Pressing a toy robot's ear starts a song, and this button passes the push to a switch inside the head. The datum is the centre of the ear cup's outer face, z outward, in mm. The cup has an 8.24 bore, whose outer edge is raised to z 0.25; behind it, from z -1.0, the room widens to a radius of at least 6.9. A wall at z -5.6, on the side toward the robot's back only, has a half-round opening of 4.0 on the axis; its draft brings it 0.06 nearer at 4.8 behind the axis. Beyond it the switch's plunger, 3.5 across, rests with its tip at z -6.6, clicks at 1.6 N after 0.25 of travel and pushes the button back. The plunger also has its end stop there, and a rib 0.1 behind the switch takes a hard push off the solder. The switch must always click and always let go, whatever the moulding tolerances, and the button must not come out. Small children press it hard and off centre. 600,000 are needed yearly.

A travel of only 0.25 is easily lost in tolerances, so the button gets 0.3 spare at both ends. Its shoulder rests at z -1.3, that much behind the cup's inner face. Its skirt ends at z -5.05, which leaves 0.55 to the wall at z -5.6: the travel plus the spare. At the very back the wall's draft takes 0.06 of that, so 0.24 of spare is left. A hard push on the middle ends on the switch and the rib behind it, because the plunger stops before the skirt meets the wall; the switch must be rated for that.

The head is 8.0 across and domed, 1.4 proud at the middle, so a finger finds it. The shoulder is 9.5 across and can't pass the 8.24 bore. The bore guides it over only 1.25, so an off-centre push tilts it a little, until the shoulder's far side meets the cup's inner face. If the push is toward the robot's back, the skirt then meets the wall before the click, with the plunger only about 0.17 down. The button pivots there, and a push 3 from the middle needs 4 to 5 N for the click instead of 1.6, which a child's finger still gives.

A 2.0 stem reaches through the hole to z -6.6 and just touches the plunger. It has 1.0 of room all round, so it never rubs.

The piece is hollow, with walls of about 1.0 to 1.3, to limit sink marks on the dome. A solid stem would spoil this: with draft it would be 2.2 thick at its root, under only 1.4 of dome, so a sink mark would be likely in the middle. The stem is therefore two crossed ribs, 2.0 wide and 0.8 thick at the root, which is 57% of the dome. At the tip they still have 1.9 mm2, which in ABS that yields at 40 N/mm2 carries about 75 N if it bears evenly, more than a small child's finger gives in the middle. A push 3 from the middle, toward the robot's front, pivots on the shoulder's far side and loads the stem up to 1.7 times as much, so a push of about 44 N can already reach that limit. The tilted tip also bears on one edge, which can be crushed earlier. Press the first mouldings hard there; if the tip is crushed, make the ribs wider, which only takes steel out of the tool. The button is round and opens to one side, so injection-moulded ABS needs only a plain two-part tool.

The model, in CadQuery:

```python
"""Ear button."""

import math
import cadquery as cq

RIB = 1.0
DRAFT = 0.75  # degrees
PLAY = 0.05  # by which each inner wall widens toward the open side
BUTTON_R, BUTTON_PROUD, BUTTON_FLANGE, BUTTON_TRAVEL = 4.0, 1.4, 4.8, 0.25
STEM_D, STEM_DEEP, EAR_WALL = 2.0, 6.6, 5.6  # the wall backs the cup
STEM_RIB = 0.8  # the stem is two crossed ribs, this thick and STEM_D wide at the root
BUTTON_FLOAT = 0.3  # spare travel at either end, so that the switch always clicks and always lets go
BUTTON_SEAT, BUTTON_FOOT = -RIB - BUTTON_FLOAT, BUTTON_TRAVEL + BUTTON_FLOAT - EAR_WALL


def lean(length, angle=DRAFT):
    return abs(length) * math.tan(math.radians(angle))


under, stop, bore = BUTTON_SEAT, BUTTON_FOOT, BUTTON_R - 0.95
crown = BUTTON_PROUD - 0.3  # height of the domed top
dome_r = (BUTTON_R**2 + crown**2) / (2 * crown)

button = (
    cq.Workplane("XZ")
    .moveTo(0, BUTTON_PROUD)
    .radiusArc((BUTTON_R, 0.3), dome_r)
    .lineTo(BUTTON_R, under)
    .lineTo(BUTTON_FLANGE - lean(stop - under), under)
    .lineTo(BUTTON_FLANGE, stop)
    .lineTo(BUTTON_FLANGE - RIB, stop)
    .lineTo(BUTTON_FLANGE - RIB - PLAY, under - RIB)
    .lineTo(bore, under - RIB + 0.3)
    .lineTo(bore - PLAY, -0.4)
    .lineTo(bore / 2, 0)
    .lineTo(0, 0)
    .close()
    .revolve(360, (0, 0, 0), (0, 1, 0))
)

# the stem's ribs, which narrow toward the tip
less = 2 * lean(STEM_DEEP)
rib = (
    cq.Workplane("XY", origin=(0, 0, -STEM_DEEP))
    .rect(STEM_D - less, STEM_RIB - less)
    .workplane(offset=STEM_DEEP)
    .rect(STEM_D, STEM_RIB)
    .loft(ruled=True)
)
for turn in (0, 90):
    button = button.union(rib.rotate((0, 0, 0), (0, 0, 1), turn))

result = button
```
